A drone's battery is built from 21 mm round cells standing close together, two in parallel and six pairs in series. This conductor joins one pair to the next across the cells' end faces; a pack takes four, so 800 a year. The four cell centres form a rhombus with 21.8 mm sides and a short diagonal of the same length. Each pair lies along one side, and current crosses to the other pair along the two neighbouring sides: 12 A in all at hover and 38 A at most. The plastic holder has channels 9 mm wide along the rhombus's sides, and a 12 mm opening over each cell through which the joint to the steel cell end is made. Two of the four cells turn their plus end to the link: a 10 mm cap that stands 0.6 mm above the can's rim. That rim is the cell's minus pole, and an insulating ring 0.3 mm thick covers it.

The current is high and the path short, so resistance and a sound joint to the cell decide it. I use copper sheet 0.3 mm thick, laser cut flat. That is thin enough to weld through onto steel with a laser; a resistance spot welder would hardly do it, as copper conducts too well. And 800 a year need no press tool.

- Outline: four 8 mm strips along the rhombus's sides, with 0.5 mm to spare on each side in the channels. Their round ends make an 8 mm pad over each cell, well inside the 12 mm opening.
- Current: each crossing strip carries half, 19 A at most, through 8 x 0.3 = 2.4 mm², or 8 A/mm². Hover takes 2.5 A/mm². A strip 21.8 mm long has about 0.16 mΩ, so it makes 0.06 W at the peak.
- Middle: left open. The four sides already join all four cells, so a strip along the diagonal is not needed.
- Insulation: the strips are bare and cross the rim of both plus ends. Flat on the caps, they pass 0.3 mm above the insulating rings. A strip that touched the rim would short the cell, so the rings must be on before the link is welded, and the welds must stay on the 10 mm caps.

CAD program (build123d, mm):

```python
"""Square link."""

from itertools import combinations
from math import atan2, degrees, dist, sqrt
from build123d import *

CELL_PITCH = 21.8
STRIP_W, STRIP_T = 8, 0.3
CELLS = [(CELL_PITCH * x, CELL_PITCH * (row - 4 / 3) * sqrt(3) / 2) for x, row in (  # in series order, two by two
    (-1, 0), (-1.5, 1), (0, 0), (-0.5, 1), (1, 0), (0.5, 1), (1.5, 1), (1, 2), (0, 2), (0.5, 3), (-1, 2), (-0.5, 3))]


def neighbours(cells):
    return [(a, b) for a, b in combinations(cells, 2) if dist(a, b) < CELL_PITCH + 0.1]


def strips(pairs, width):
    """Adds a strip with round ends between each pair of points to the open sketch."""
    for a, b in pairs:
        with Locations(((a[0] + b[0]) / 2, (a[1] + b[1]) / 2)):
            SlotCenterToCenter(dist(a, b), width, rotation=degrees(atan2(b[1] - a[1], b[0] - a[0])))


def lying(cells):
    """The place of a link on the pack: midway between the two of its cells that are furthest apart, with x along them."""
    a, b = max(combinations(cells, 2), key=lambda pair: round(dist(*pair), 3))
    return Pos((a[0] + b[0]) / 2, (a[1] + b[1]) / 2) * Rot(0, 0, degrees(atan2(b[1] - a[1], b[0] - a[0])))


cells = CELLS[0:4]

cells = [tuple((lying(cells).inverse() * Pos(c)).position)[:2] for c in cells]
pairs = neighbours(cells)
if len(pairs) == 5:  # a rhombus needs no diagonal
    pairs = [p for p in pairs if any(sum(c in q for q in pairs) == 2 for c in p)]
with BuildPart() as link:
    with BuildSketch():
        strips(pairs, STRIP_W)
    extrude(amount=STRIP_T)

result = link.part
```
